Disinfectant fog rises through a white PVC pipe, 75 mm outside and 70 mm inside, and has to be shared among four hollow arms at its top. Design the head that joins them. Zero is the centre of the pipe's end. The arms stand at 90 degrees to each other. Each one's axis starts 28 mm out and 22 mm up, and rises outward at 23.5 degrees. Its end is cut square and measures 51 mm wide by 30 mm high outside, with a 2 mm wall and corners of 12.6 mm radius outside. From there the arm narrows outward, by 4 degrees on each side in width and 3 in height.

A fan pushes the fog with very little pressure, so don't throttle it. Drops that form must run back down the pipe. Somebody will lean on an arm one day: allow 50 N at 150 mm. It is the most visible part of the robot, and white. 200 a year.

Four slanted branches into one bore would need a mould with slides on every side. For 200 a year it is printed from PA12 powder, then filled and painted white.

A collar 80 mm across slips 16 mm over the pipe and stops on its end. Its bore is 75.3 mm with a wider mouth, so glue isn't scraped off. Above it a cap of the same 80 mm is cut by four flat seats square to the arms. If it narrowed to 67 mm at its top, the sides of each arm's end would stand out past the seat by up to 2.4 mm, more than the arm's own wall, and the edge and the glue joint would show. At 80 mm each seat covers its arm's end with at least 0.5 mm to spare. Inside, the cap is as wide as the pipe's bore; its walls are 2.5 mm at the seats and the top, and up to 5 mm between the seats.

On each seat stands a spigot 6 mm long that enters the arm with 0.2 mm all round and tapers by 5 degrees. Glue fills the joint. A 50 N load at 150 mm gives about 4 MPa in the spigot.

The passage in each spigot is 42 × 21 mm. Together they have about 3,300 mm², against 3,850 in the pipe, so the flow is hardly held back. Their floors fall inward at 23.5 degrees and lead drops back to the pipe. But each spigot's end stands 2.2 mm above the floor of its arm, and about 0.15 ml would stay behind it. That pocket is filled at assembly: once the joint has set, and with the head upright, inject that much thin epoxy right behind the spigot's end, from a syringe with a thin tube pushed in through the arm's outer end, and it sets level with the spigot's floor. Poured in at the outer end, most of it would stay on the way as a film.

The model, in CadQuery:

```python
"""Spray hub. Each branch is glued over a spigot, and epoxy fills the pocket behind the spigot's end."""

import cadquery as cq

MAST_D = 75
MAST_WALL = 2.5
MAST_TOP = 1246
HEAD_Z = 1230
HEAD_COLLAR = 1252
HEAD_TOP = 1284
TIP_Z = 1329
TIP_R = 168
BRANCH_ROOT = (28, 0, 38)
BRANCH_SIZES = ((51, 30), (25, 11))
BRANCH_WALL = 2
HUB_WALL = 2.5


def disc(diameter, start, end):
    return cq.Workplane("XY", origin=(0, 0, start)).circle(diameter / 2).extrude(end - start)


def turned(*profile):
    """Revolves (diameter, z) corners about z."""
    return cq.Workplane("XZ").polyline([(d / 2, z) for d, z in profile]).close().revolve(360, (0, 0), (0, 1))


BRANCH_WAY = cq.Vector(TIP_R, 0, TIP_Z - HEAD_Z) - cq.Vector(*BRANCH_ROOT)
BRANCH_SEAT = cq.Plane(origin=BRANCH_ROOT, xDir=(0, 1, 0), normal=BRANCH_WAY)


def at_seats(body):
    """The body of the first seat, turned to each of the four."""
    return [body.rotate((0, 0, 0), (0, 0, 1), 90 * k) for k in range(4)]


def branch_section(sizes, sunk):
    return cq.Sketch().rect(sizes[0] - 2 * sunk, sizes[1] - 2 * sunk).vertices().fillet(0.42 * sizes[1] - sunk)


def hub_form(sunk):
    """A collar under a cap with four slanted seats; z = 0 is the collar's edge."""
    collar, top, seat = HEAD_COLLAR - HEAD_Z - sunk, HEAD_TOP - HEAD_Z - sunk, MAST_TOP - HEAD_Z
    form = disc(MAST_D + 5 - 4 * sunk, collar, top)  # as wide as the collar, so that each seat covers its branch's end
    beyond = cq.Workplane(BRANCH_SEAT).workplane(offset=-sunk).rect(200, 200).extrude(100)
    for waste in at_seats(beyond):
        form = form.cut(waste)
    if sunk:
        return form.union(turned((0, 0), (MAST_D + 1.4, 0), (MAST_D + 0.3, 1), (MAST_D + 0.3, seat), (MAST_D - 2 * MAST_WALL, seat), (MAST_D - 2 * MAST_WALL, collar), (0, collar)))
    return form.union(disc(MAST_D + 5, 0, collar))


spigot = (
    cq.Workplane(BRANCH_SEAT)
    .placeSketch(branch_section(BRANCH_SIZES[0], BRANCH_WALL + 0.2))
    .extrude(6, taper=5)
)
pocket = (
    cq.Workplane(BRANCH_SEAT)
    .workplane(offset=-HUB_WALL - 0.5)
    .placeSketch(branch_section(BRANCH_SIZES[0], BRANCH_WALL + 2.5))
    .extrude(HUB_WALL + 8)
)

hub = hub_form(0)
for body in at_seats(spigot):
    hub = hub.union(body)
hub = hub.cut(hub_form(HUB_WALL))
for body in at_seats(pocket):
    hub = hub.cut(body)

result = hub
```
